Housing for a welding machine's switchgear, on the outside of an upright. Datum: middle of its back, 360 above the floor; x to the machine's front, y up, z outward.

- Room: x −285 to 259, down to y −344.
- Upright: M8 at x ±160, y ±235.
- Panel, 340 × 430: posts in 8.75 holes at x ±155, y ±200. Equipment reaches z 144. Earth studs, M6: (100, −240), (−100, −245).
- Front side, M20 entries (y, z): −174 and −214 at z 82 and 122; (−210, 42).
- Rear side, M20: y −225, −170, −120 at z 45.
- Top, over 600 above the floor: 22 mm controls at x −120, −55, −5, 55, z 85.
- A door frame of 1.5 sheet closes the mouth at z 162.

Dust and spatter; 60 a year.

Sixty a year suits a folded tray: one laser-cut blank of 1.52 mm DC01 with four sides bent up at a 1.5 mm radius, then powder coated. All the holes are cut in the flat.

It is 400 wide and 525 high. That leaves 28 beside the panel and 46 above and below it for wiring, and stays inside the room given. The top comes to 360 + 262 = 622 above the floor, so the controls are over 600.

The sides are 160.5 deep. With the door frame on them the mouth is at 162, 18 beyond the tallest equipment.

The sides meet at the corners with a 0.2 mm gap, which is welded shut against dust. Entries are 20.4 and control holes 22.4, for a little play. The back has 9 mm holes for the M8 screws.

The model, in build123d:

```python
"""Control box."""

from build123d import *

SHEET = 1.52
THREADS = {3: (0.5, 3.4, 5.5, 2.5), 4: (0.7, 4.5, 7, 3), 6: (1, 6.6, 10, 5), 8: (1.25, 9, 13, 6), 10: (1.5, 11, 16, 8), 12: (1.75, 13.5, 18, 10), 16: (2, 17.5, 24, 14)}
BOX_W = 400
BOX_H = 525
BOX_D = 162
BOX_R = 1.5
CORNER_GAP, CORNER_RELIEF = 0.2, 0.8
BOX_SCREWS = [(x, y) for x in (-160, 160) for y in (-235, 235)]
GLANDS = [(y, z) for z in (122, 82) for y in (-174, -214)]  # y and z on the front side
BOOM_SOCKET = (-210, 42)
MAINS_GLAND, PENDANT_SOCKET, PEDAL_SOCKET = (-225, 45), (-120, 45), (-170, 45)  # rear side
ISOLATOR_AT, LAMP_AT, START_AT, STOP_AT = (-120, 85), (-55, 85), (-5, 85), (55, 85)  # x and z on the top, over 600 above the floor
GLAND_D, CONTROL_D = 20, 22  # entry threads; 22 mm controls to IEC 60947-5-1
PLATE_POSTS = [(x, y) for x in (-155, 155) for y in (-200, 200)]
POST_HOLE = 8.75
EARTH_AT = (100, -240)
BOND_AT = (-100, -245)
BOTTOM = (Align.CENTER, Align.CENTER, Align.MIN)
CUT = Mode.SUBTRACT
SIDES = (-1, 1)


def rod(axis, at, d, start, end, mode=Mode.ADD):
    """A cylinder along "X", "Y" or "Z" from start to end; at gives the two other coordinates."""
    origin = [*at]
    origin.insert("XYZ".index(axis), min(start, end))
    with Locations(Plane(origin, z_dir=getattr(Axis, axis).direction)):
        Cylinder(d / 2, abs(end - start), align=BOTTOM, mode=mode)


def block(xs, ys, zs, mode=Mode.ADD):
    """A box between two values of each coordinate."""
    with Locations((min(xs), min(ys), min(zs))):
        Box(*(abs(b - a) for a, b in (xs, ys, zs)), align=Align.MIN, mode=mode)


def drilled(points, d, start, end):
    """Plain holes along Z."""
    with Locations(*[(x, y, start) for x, y in points]):
        Cylinder(d / 2, end - start, align=BOTTOM, mode=CUT)


def bent_section(plane, corners, thickness, radius):
    """The section of a folded sheet that lies to the left of the line through the corners."""
    points = [Vector(p) for p in corners]
    normals = [(b - a).normalized().rotate(Axis.Z, 90) for a, b in zip(points, points[1:])]
    other = [p + (m + n) * thickness / (1 + m.dot(n)) for p, m, n in zip(points, [normals[0], *normals], [*normals, normals[-1]])]
    turns_left = [m.cross(n).Z > 0 for m, n in zip(normals, normals[1:])]
    with BuildSketch(plane) as section:
        with BuildLine():
            FilletPolyline(*points, radius=[radius + thickness * left for left in turns_left])
            FilletPolyline(*other, radius=[radius + thickness * (not left) for left in turns_left])
            Line(points[0], other[0])
            Line(points[-1], other[-1])
        make_face()
    return section.sketch


def tray(width, height, depth):
    """A sheet tray with four folded sides."""
    x, y, bend = width / 2, height / 2, BOX_R + SHEET
    across, along = (bent_section(plane, [(-half, depth), (-half, 0), (half, 0), (half, depth)], SHEET, BOX_R) for plane, half in ((Plane.XZ, x), (Plane.YZ, y)))
    with BuildPart() as sheet:  # the corner seams are welded shut and dressed before coating; here they are left as folded
        extrude(across, amount=y - bend - CORNER_GAP, both=True)
        extrude(along, amount=x - bend - CORNER_GAP, both=True)
        for side in SIDES:  # the sides overlap at the corners
            block((side * x, side * (x - SHEET)), (-y, y), (bend + CORNER_RELIEF, depth))
            block((SHEET + CORNER_GAP - x, x - SHEET - CORNER_GAP), (side * y, side * (y - SHEET)), (bend + CORNER_RELIEF, depth))
    return sheet.part


FRONT_HOLES = [(GLANDS, GLAND_D + 0.4), ([BOOM_SOCKET], GLAND_D + 0.4)]
REAR_HOLES = [([MAINS_GLAND, PENDANT_SOCKET, PEDAL_SOCKET], GLAND_D + 0.4)]
TOP_HOLES, CONTROL_HOLE = [ISOLATOR_AT, LAMP_AT, START_AT, STOP_AT], CONTROL_D + 0.4
BACK_HOLES = [(BOX_SCREWS, THREADS[8][1]), (PLATE_POSTS, POST_HOLE), ([EARTH_AT, BOND_AT], 6)]

with BuildPart() as box:
    add(tray(BOX_W, BOX_H, BOX_D - SHEET))
    for side, holes in ((1, FRONT_HOLES), (-1, REAR_HOLES)):
        for points, d in holes:
            for at in points:
                rod("X", at, d, side * (BOX_W / 2 - SHEET), side * BOX_W / 2, CUT)
    for at in TOP_HOLES:
        rod("Y", at, CONTROL_HOLE, BOX_H / 2 - SHEET, BOX_H / 2, CUT)
    for points, d in BACK_HOLES:
        drilled(points, d, 0, SHEET)

result = box.part
```
